When a saw blade jams, 4,800 N at its teeth, up to 120 mm above the bed, can try to tip the turntable under it about the table's rim, 187 mm from the pivot, and this part, 150 a year, stops the table from lifting out of the bed. It sits under the bed against the end of the table's 60 mm spigot, held by a central M12 bolt, and swings with the table through 105°. The spigot ends 0.1 mm below a flat iron face that surrounds its 65 mm bore, and below that face there is a round space 94 mm across and 35 mm high, which the bolt's head shares.

The tipping moment becomes an upward pull at the pivot of 4,800 N × 120 / 187 = 3,100 N, which has to pass from the bolt to the iron face round the bore.

A plain disc does this. At 88 mm across it laps under the face by 11.5 mm all round and keeps 3 mm from the wall of the space. Its top is flat, so the 0.1 mm by which the spigot stands out remains as running play, however tight the bolt is.

It is 8 mm thick. The disc tilts with the table, so it meets the iron face first at one edge, on the side away from the rim about which the table tips. With the whole pull at that edge, bending across the middle is at most 3,100 N × 44 mm on a section modulus of 75 × 8² / 6 = 800 mm³, or 171 MPa, which C45 bears, as it yields at about 300 MPa. With the bolt's head it takes up less than half of the height.

The disc is turned from a sawn slice of bar in two chuckings, with a 13 mm hole for the bolt.

The part in CadQuery (millimetres):

```python
"""Pivot keeper."""

import cadquery as cq

KEEPER_D = 88
KEEPER_T = 8

keeper = (
    cq.Workplane("XY")
    .circle(KEEPER_D / 2)
    .circle(6.5)
    .extrude(-KEEPER_T)
    .faces("<Z")
    .edges("%CIRCLE")
    .edges(cq.selectors.RadiusNthSelector(-1))
    .chamfer(1)
)

result = keeper
```
